We need the piece between a robot arm's foot and its insulated base. Datum: the vertical axis and the foot's flat underside.

Four M8 × 30 bolts come down through the foot on a 130 mm circle, at 57° and every 90° on, and reach 8 mm below the datum. Two 6 mm pins locate the foot, 67 mm out at −101° and −77°; they must sit tight in your piece.

Below lies an insulating disc, 96 mm across, its top 8 mm under the datum, with a 36 mm bore. Six M6 screws come up through it on a 72 mm circle, from 0°. Your piece must centre in that bore.

The arm tips with up to 120 Nm. The foot's rim is 147 mm across. Workshop damp and spatter. Yearly need: 300.

Two screw circles must meet in 8 mm of height, so this is a turned steel disc with both circles tapped right through. Eight millimetres gives M8 one full diameter of thread, which steel holds. At 120 Nm the worst M8 bolt sees 120 / (2 × 0.065) = 923 N, and the worst M6 screw 120 / (3 × 0.036) = 1,110 N, both small.

The disc is 160 mm across, which leaves 11 mm of metal outside the M8 threads and carries the whole rim of the foot. A spigot 3 mm deep and 35.88 mm across centres it in the disc below.

The two pin holes are reamed 0.02 mm under size, so the pins press in. All holes are drilled in one jig, which ties both circles to the pins. Zinc plating keeps rust off.

CAD program (OpenSCAD, mm):

```openscad
// Base plate.

$fn = 96;

MOUNT = 56;  // the foot's underside above the floor
EDGE = 0.3;  // broken edges of turned pieces
WIDE_PLAY = 0.12;
PRESS = 0.02;  // holes that grip a dowel are reamed so much under size
FOOT_BOLT_CIRCLE = 130;
FOOT_TURN = 12;
FOOT_DOWELS = [-113, -89];  // degrees round the bolt circle
PLATE = 160;
PLATE_THICK = 8;
PLATE_CIRCLE = 72;
INSULATOR_BORE = 36;
BASE_SPIGOT = 3;
eps = 0.01;

module foot() {
    translate([0, 0, MOUNT]) rotate([0, 0, FOOT_TURN]) children();
}

module polar(radius, angle) {
    rotate([0, 0, angle]) translate([radius, 0, 0]) children();
}

module circle_of(count, across, start = 0) {
    for (k = [0 : count - 1])
        polar(across / 2, start + 360 * k / count) children();
}

// A hole through the plate, down from its mouth
module hole(d) {
    translate([0, 0, -PLATE_THICK - eps])
        cylinder(d = d, h = PLATE_THICK + 2 * eps);
}

module foot_bolts() {
    circle_of(4, FOOT_BOLT_CIRCLE, 45) hole(8);
}

module foot_dowels() {
    for (angle = FOOT_DOWELS)
        polar(FOOT_BOLT_CIRCLE / 2 + 2, angle) hole(6 - PRESS);
}

module plate_screws() {
    circle_of(6, PLATE_CIRCLE) hole(6);
}

// The turned disc with its spigot below, every outer edge broken
module base_plate_blank() {
    under = MOUNT - PLATE_THICK;
    bottom = under - BASE_SPIGOT;
    spigot = (INSULATOR_BORE - WIDE_PLAY) / 2;
    rim = PLATE / 2;
    rotate_extrude($fn = 360)
        polygon([
            [0, bottom],
            [spigot - EDGE, bottom],
            [spigot, bottom + EDGE],
            [spigot, under],
            [rim - EDGE, under],
            [rim, under + EDGE],
            [rim, MOUNT - EDGE],
            [rim - EDGE, MOUNT],
            [0, MOUNT]
        ]);
}

difference() {
    base_plate_blank();
    translate([0, 0, MOUNT]) plate_screws();
    foot() {
        foot_bolts();
        foot_dowels();
    }
}
```
